The aramid yarn of a fibre cable is to be clamped on a grooved brass barrel, 3.2 mm in diameter, which runs 7.25 mm back from a hexagonal shoulder; directly behind the barrel the cable's PVC jacket begins, 3.0 mm across. The clamp must hold a 90 N pull and grip the jacket as well, so that it cannot creep back and bare the yarn. It is threaded on the cable beforehand, passes through a 4.2 mm opening in the plug's housing next to the shoulder, and has a rubber boot stretched over it. We need 200,000 a year.

Soft brass tube, C260, is cut to length and closed on the cable in a two-step die; a soft ring stays where the die leaves it. As crimped it is 10.35 mm long and butts on the shoulder.

The front 7.25 mm presses the yarn on the barrel. It is 4.0 mm outside with a 0.35 wall, which leaves 0.1 mm all round in the housing's opening. Its bore is 3.3 mm, since a bore of 3.2, the same as the barrel, would leave the yarn no room; the extra 0.1 mm gives the yarn a layer of 0.05 mm, or 0.5 mm² in all, enough for four strands of 1610 dtex pressed tight. Behind the barrel the ring steps down over 0.5 mm, and its last 2.6 mm closes to a 2.7 bore. That takes 0.3 mm out of the jacket's diameter, enough to hold it, while the yarn carries the pull.

The outside has only plain round steps, so the boot slides over it. The grip at 90 N depends on how the yarn is laid and is to be tested.

The model, in FreeCAD:

```python
"""Crimp ring. As crimped: on the yarn over the barrel, and behind it on the jacket.

Its axis runs along x at z = 5; the front end, which butts on the shoulder, is at x = -5.75, and the jacket lies toward -x.
"""

import FreeCAD as App
import Part
from FreeCAD import Vector

SEAM_Z = 5.0
AXIS_Z = SEAM_Z
SLEEVE_X = (-13.0, -4.25)
SLEEVE_D = 3.2
YARN_T = 0.05  # the yarn's layer on the barrel, pressed tight
YARN_BORE = SLEEVE_D + 2 * YARN_T
HEX_L = 1.5
HEX_X = (SLEEVE_X[1] - HEX_L, SLEEVE_X[1])
RING_X, RING_D, PINCH_D, PINCH_BORE, PINCH_STEP = (-16.1, HEX_X[0]), 4.0, 3.6, 2.7, 0.5  # as crimped, against the hexagon

step = SLEEVE_X[0] - PINCH_STEP
profile = [Vector(x, d / 2, AXIS_Z) for x, d in ((RING_X[0], PINCH_BORE), (step, PINCH_BORE), (SLEEVE_X[0], YARN_BORE), (RING_X[1], YARN_BORE),
                                                 (RING_X[1], RING_D), (SLEEVE_X[0], RING_D), (step, PINCH_D), (RING_X[0], PINCH_D))]
face = Part.Face(Part.makePolygon(profile + profile[:1]))
ring = face.revolve(Vector(0, 0, AXIS_Z), Vector(1, 0, 0), 360)

result = ring
Part.show(result)
```
